The lid closes a robot's wire buffer, in which a 6 mm liner forms a loop in the joint plane that has to stay in that plane and be visible from outside. Its rim matches a back shell 424 mm high and 289 deep, in which two ribs, 45 mm above and below half height, stop 4 mm short of the joint; from the point of the joint at half height and 116 mm behind its front (forward, up), M4 threads lie at (-20, ±198), (78, ±104) and (-150, ±80), and couplings with 16 mm square necks leave through the rim at (-84, ±184) and (-158, -108). A display, 34 wide and 104 high, is centred at (-108, 0) with its face 40 mm out from the joint. Spatter lands on it; 300 a year, from a simple mould.

A large, light shell with posts, ribs and a window is a moulding, and PC-ABS of grade V0 goes out by itself when spatter lands on it. The wall is 3 mm and the draft 1°. Window, slots, posts and screw wells all lie along the pull, and the necks' notches are open at the rim, so the mould only opens and shuts, without slides.

The lid is 28 deep over most of its face and rises to 40 only round the display. Six posts take the M4 screws, whose heads are sunk in wells. Two inner ribs stop 4 mm short of the joint plane. The liner's radius is 3, which leaves it 1 mm of play on each side, between these ribs and the back shell's, and keeps the loop flat. Of the two slots, 46 x 15, only the lower shows the loop. The upper lies over the upper coupling's stem, which is 14 mm thick, reaches 135 mm in and hides the liner; this slot can be left out. A raised grip at the front helps to lift the lid off.

The model, in CadQuery:

```python
"""Buffer lid. The brief's datum lies at (0, -302, 520); x points forward, z up, and the lid stands out from the joint toward -y."""

import math
import cadquery as cq

CLEARANCE = 4.5  # M4, ISO 273 medium
COUNTERBORE = 7.5
MOULD_DRAFT = 1

ARM_OUT = -240
BAR_Z = (415, 625)
BAR_T = 5
SPACER_H = 29
POST_D = 11
BUFFER_Z, BUFFER_HALF, BUFFER_WALL = sum(BAR_Z) / 2, 28, 3
BUFFER_BACK = ARM_OUT - SPACER_H - BAR_T
BUFFER_Y = BUFFER_BACK - BUFFER_HALF
BUFFER_EDGE = [(8, 212, 30), (-60, 212, 14), (-108, 156, 14), (-88, 118, 8), (-146, 118, 12), (-176, 94, 8), (-150, 60, 10)]  # upper half, x and z
BUFFER_NOSE = 116
BUFFER_PORT, BUFFER_PORT_ANGLE = (-84, 184), math.atan2(48, -56)
SHELL_POSTS = [(-20, 198), (78, 104), (-150, 80)]
SHELL_GRIP = 4  # under the screw heads

# The lid is drawn lying on its parting plane, with y for the machine's z and z pointing out.


def rounded(wire, corners):
    """A closed wire, rounded where a corner has a third number."""
    face = cq.Face.makeFromWires(wire)
    for corner in corners:
        if len(corner) > 2:
            point = cq.Vector(*corner[:2])
            vertex = min(face.Vertices(), key=lambda v: (v.Center() - point).Length)
            face = face.fillet2D(corner[2], [vertex])
    return face.outerWire()


def outline(corners):
    """A polygon through (u, v), rounded where a corner has a third number."""
    return rounded(cq.Wire.makePolygon([cq.Vector(*c[:2]) for c in corners], close=True), corners)


def oblong(u0, u1, v0, v1, radius=0):
    return outline([(u, v, radius) if radius else (u, v) for u, v in ((u0, v0), (u1, v0), (u1, v1), (u0, v1))])


def drafted(wire, start, height, edge=0, angle=MOULD_DRAFT):
    """A wire drawn out from the height start with draft, with its far edge rounded."""
    prism = cq.Workplane().add(wire).toPending().extrude(height, taper=angle)
    if edge:
        prism = prism.faces(">Z").edges().fillet(edge)
    return prism.translate((0, 0, start))


def curved_rib(nose, end, width, start, height, edge, angle):
    """A drafted rib with round ends, about the arc that runs through (nose, 0) to end and to its mirror image."""
    x, y = end
    radius = ((nose - x) ** 2 + y**2) / (2 * (nose - x))
    across = x - nose + radius  # from the arc's centre to its ends, along x
    sweep = 2 * math.degrees(math.atan2(y, across))
    foot = width / 2
    top = foot - height * math.tan(math.radians(angle))

    lower = cq.Plane(origin=(x, -y, 0), xDir=(across, -y, 0), normal=(-y, -across, 0))
    band = (
        cq.Workplane(lower)
        .polyline([(-foot, 0), (foot, 0), (top, height), (-top, height)])
        .close()
        .revolve(sweep, (-radius, 0, 0), (-radius, 1, 0))
    )
    upper = cq.Plane(origin=(x, y, 0), xDir=(across, y, 0), normal=(y, -across, 0))
    cap = (
        cq.Workplane(upper)
        .polyline([(0, 0), (foot, 0), (top, height), (0, height)])
        .close()
        .revolve(180, (0, 0, 0), (0, 1, 0))
    )
    rib = band.union(cap).union(cap.mirror("XZ"))
    return rib.faces(">Z").edges().fillet(edge).translate((0, 0, start))


def post(x, y, d, height, start=0):
    """A round post that widens by the mould's draft on its way out."""
    length = height - start
    top = d / 2 + length * math.tan(math.radians(MOULD_DRAFT))
    return cq.Workplane(obj=cq.Solid.makeCone(d / 2, top, length, cq.Vector(x, y, start), cq.Vector(0, 0, 1)))


def buffer_outline():
    corners = BUFFER_EDGE + [(x, -y, r) for x, y, r in BUFFER_EDGE[::-1]]
    points = [cq.Vector(x, y) for x, y, r in corners]
    nose = cq.Edge.makeThreePointArc(points[-1], cq.Vector(BUFFER_NOSE, 0), points[0])
    return rounded(cq.Wire.assembleEdges([*cq.Wire.makePolygon(points).Edges(), nose]), corners)


def buffer_port(x, y, angle):
    """A port in the buffer's rim, on its parting, with its normal pointing out."""
    c, s = math.cos(angle), math.sin(angle)
    return cq.Plane(origin=(x, y, 0), xDir=(s, -c, 0), normal=(c, s, 0))


TORCH_PORT = buffer_port(*BUFFER_PORT, BUFFER_PORT_ANGLE)
WIRE_PORT = buffer_port(BUFFER_PORT[0], -BUFFER_PORT[1], -BUFFER_PORT_ANGLE)
MEDIA_PORT = buffer_port(-158.5, -108, math.atan2(-30, -24))
BUFFER_PORT_W = 16
DISPLAY = (-108, 34, 104, 40)  # x, width, height, and its face above the parting


def buffer_half(wall):
    edge = buffer_outline()
    if wall:
        edge = edge.offset2D(-wall, "arc")[0]
    return drafted(edge, 0, BUFFER_HALF - wall, 7 - wall)


def buffer_notch(port):
    half = BUFFER_PORT_W / 2 + 0.2
    notch = [(half + 0.3, 0), (half, half), (-half, half), (-half - 0.3, 0), (-half, -half), (half, -half)]
    return cq.Workplane(port).workplane(offset=-8).polyline(notch).close().extrude(9)


def guide_rib(y):
    """It keeps the wire's loop in the joint plane."""
    return drafted(oblong(-12, 100, y - 1.3, y + 1.3), -40, 36).mirror("XY")


def buffer_lid_form(wall):
    crown = BUFFER_HALF - 6
    hump = [(wall - 141, wall - 77, 15 - wall), (-49 - wall, wall - 97, 23 - wall), (-17 - wall, 0, 150), (-49 - wall, 97 - wall, 23 - wall), (wall - 141, 77 - wall, 15 - wall)]
    form = buffer_half(wall).union(drafted(outline(hump), crown, DISPLAY[3] - crown - wall, 6 - wall, 15))
    for nose, end, band in ((BUFFER_NOSE - 17, (10, 182), 16), (BUFFER_NOSE - 66, (8, 110), 12)):  # the two ribs beside the wire's loop
        form = form.union(curved_rib(nose, end, band - 2 * wall, crown, 12 - wall, 4.5 - wall, 2))
    grip = oblong(BUFFER_NOSE - 30 + wall, BUFFER_NOSE + 1 - wall, wall - 23, 23 - wall, 6 - wall)
    return form.union(drafted(grip, 0, BUFFER_HALF + 8 - wall, 4 - wall))  # grip at the nose


def display_window():
    x, width, height, face = DISPLAY
    return cq.Workplane(origin=(x, 0, face)).rect(width + 0.5, height + 0.5).extrude(-10).edges("|Z").fillet(4)


lid = buffer_lid_form(0).cut(buffer_lid_form(BUFFER_WALL))
inside = buffer_lid_form(1)  # posts and ribs end within the wall

for x, y in [(x, s * y) for x, y in SHELL_POSTS for s in (-1, 1)]:
    lid = lid.union(post(x, y, POST_D, 50).intersect(inside))
    lid = lid.cut(post(x, y, COUNTERBORE, 50, SHELL_GRIP))
    lid = lid.cut(cq.Workplane(origin=(x, y, 0)).circle(CLEARANCE / 2).extrude(SHELL_GRIP))

lid = lid.cut(display_window())
for port in (TORCH_PORT, WIRE_PORT, MEDIA_PORT):
    lid = lid.cut(buffer_notch(port))

for y in (-45, 45):
    lid = lid.union(guide_rib(y).intersect(inside))

for side in (1, -1):  # slots; the loop is seen through the lower one
    slot = cq.Workplane(origin=(-23, side * 141, BUFFER_HALF)).slot2D(46, 15, -side * 48).extrude(-BUFFER_WALL)
    lid = lid.cut(slot)

result = lid.rotate((0, 0, 0), (1, 0, 0), 90).translate((0, BUFFER_Y, BUFFER_Z))
```
